Sixteen sheet vanes stand on a 235 mm impeller disc and reach out to radius 117 mm. Their free edges need tying together, so that the rim doesn't start to wave at its running speed of 7,800 rpm.

Each vane ends in a flat toe, 7.5 mm wide, square to the impeller's axis. The toe's middle line runs about 3.5 mm beside the radius, and you may choose how far inward it reaches. The impeller turns in a 240 mm chamber. A fixed guard lies 4.6 mm beyond the toes, and a finger can push it 2 mm toward them. Air enters through the middle, so leave that open.

One per robot, five robots a year. The finished impeller will be balanced.

A flat ring turns the disc and vanes into a closed box, which is much stiffer than vanes standing free. I estimate the first standing wave at a quarter above running speed, to be confirmed by a spin test.

It is laser-cut from 0.6 mm aluminium 5052-H32. The outside is 235 mm, like the disc, which leaves 2.5 mm to the chamber. The bore is 164 mm, so the ring is 35.5 mm wide and the inlet stays open.

Two rivets hold it to each vane, at 86 and 113 mm along the radius, in 2.1 mm holes with at least 3 mm of metal to either edge. Rivet heads 1.2 mm high leave 4.6 − 0.6 − 1.2 = 2.8 mm to the guard, more than its 2 mm of bend.

The rim runs at 96 m/s, so its hoop stress is about 2,680 × 96² = 25 MPa. Even tripled at the holes, that is well below the yield of 193 MPa.

The part in FreeCAD (millimetres):

```python
"""Impeller ring. With disc and vanes it makes the rim a box, whose first standing wave is estimated at a quarter above the 7800 rpm."""

import FreeCAD as App
import Part
from FreeCAD import Vector

IMPELLER_D = 235
DISC_T = 0.6
RING_BORE = 164
VANES = 16
VANE_T = 0.5
RIVET_HOLE = 2.1
RIVET_OFFSET = 4
TOE_RIVET_RADII = (86, 113)


def rod(d, z0, z1, at=((0, 0),)):
    """Cylinders along z."""
    return [Part.makeCylinder(d / 2, z1 - z0, Vector(x, y, z0)) for x, y in at]


def on_each_vane(points):
    turns = [App.Rotation(Vector(0, 0, 1), 360 * k / VANES) for k in range(VANES)]
    return [tuple(turn.multVec(Vector(x, y, 0)))[:2] for turn in turns for x, y in points]


TOE_RIVETS = [(r, VANE_T - RIVET_OFFSET) for r in TOE_RIVET_RADII]
RING_RIVETS = on_each_vane(TOE_RIVETS)

ring = rod(IMPELLER_D, 0, DISC_T)[0]
ring = ring.cut(rod(RING_BORE, 0, DISC_T))
ring = ring.cut(rod(RIVET_HOLE, 0, DISC_T, RING_RIVETS))

result = ring
Part.show(result)
```
